- Job: the middle upright in an open side of a welded steel pedestal that carries a palletizing robot.
- It stands between a lower and an upper rail. Their facing surfaces are 620 mm apart, 100 mm deep with edges rounded to 10 mm, and 330 mm long between the corner posts.
- It sits centrally on both rails.
- Load: up to 15 kN along its length, either way, as its share of the robot's overturning moment.
- Leave at least 80 mm open on each side, for hands and cables.
- Indoors, in abrasive dust.
- 360 a year.

This is a short strut with a small load, so stock tube sawn square is enough. I take S235 rectangular tube, 150 x 80 x 6 mm, cut to 620 mm; it welds readily to the rails.

The 80 mm side lies across the rail's 100 mm depth. It fills the flat between the rail's rounded edges, and the welds in front and behind lie where the rounding starts. The 150 mm side lies along the rail and leaves (330 - 150) / 2 = 90 mm open on each side, more than the 80 asked.

The section has about 2,540 mm² of steel, so 15 kN gives 6 MPa. Strength does not set the size; a broad foot that steadies the rail's middle does. There are no holes or end preparations, so one saw stop makes the whole batch.

The part in build123d (millimetres):

```python
"""Slat."""

from build123d import *

PLATE_T = 20
POST_LENGTH = 920
RAIL_HEIGHT = 150
SLAT_WIDTH = 150
SLAT_DEPTH = 80
AIR_UNIT_Z, PLUG_Z, SLAT_SCREWS = 565, 340, [(-40, 0), (40, 0)]
CENTRE = [(0, 0)]


def face(origin, x, z):
    return Location(Plane(origin, x, z))


def rounds(d, z0, z1, at=CENTRE, mode=Mode.ADD):
    with Locations(*[(x, y, (z0 + z1) / 2) for x, y in at]):
        Cylinder(d / 2, abs(z1 - z0), mode=mode)


def holes(d, z0, z1, at=CENTRE):
    rounds(d, z0, z1, at, Mode.SUBTRACT)


def box_section(width, height, wall):
    with BuildSketch(mode=Mode.PRIVATE) as tube:
        RectangleRounded(width, height, wall + 4)
        RectangleRounded(width - 2 * wall, height - 2 * wall, 4, mode=Mode.SUBTRACT)
    return tube.sketch


service = False

with BuildPart() as slat:
    extrude(box_section(SLAT_DEPTH, SLAT_WIDTH, 6), POST_LENGTH - 2 * RAIL_HEIGHT)
    for height in (AIR_UNIT_Z, PLUG_Z) if service else ():
        with Locations(face((SLAT_DEPTH / 2, 0, height - PLATE_T - RAIL_HEIGHT), (0, 1, 0), (1, 0, 0))):
            holes(6, 0, -6, SLAT_SCREWS)

result = slat.part
```
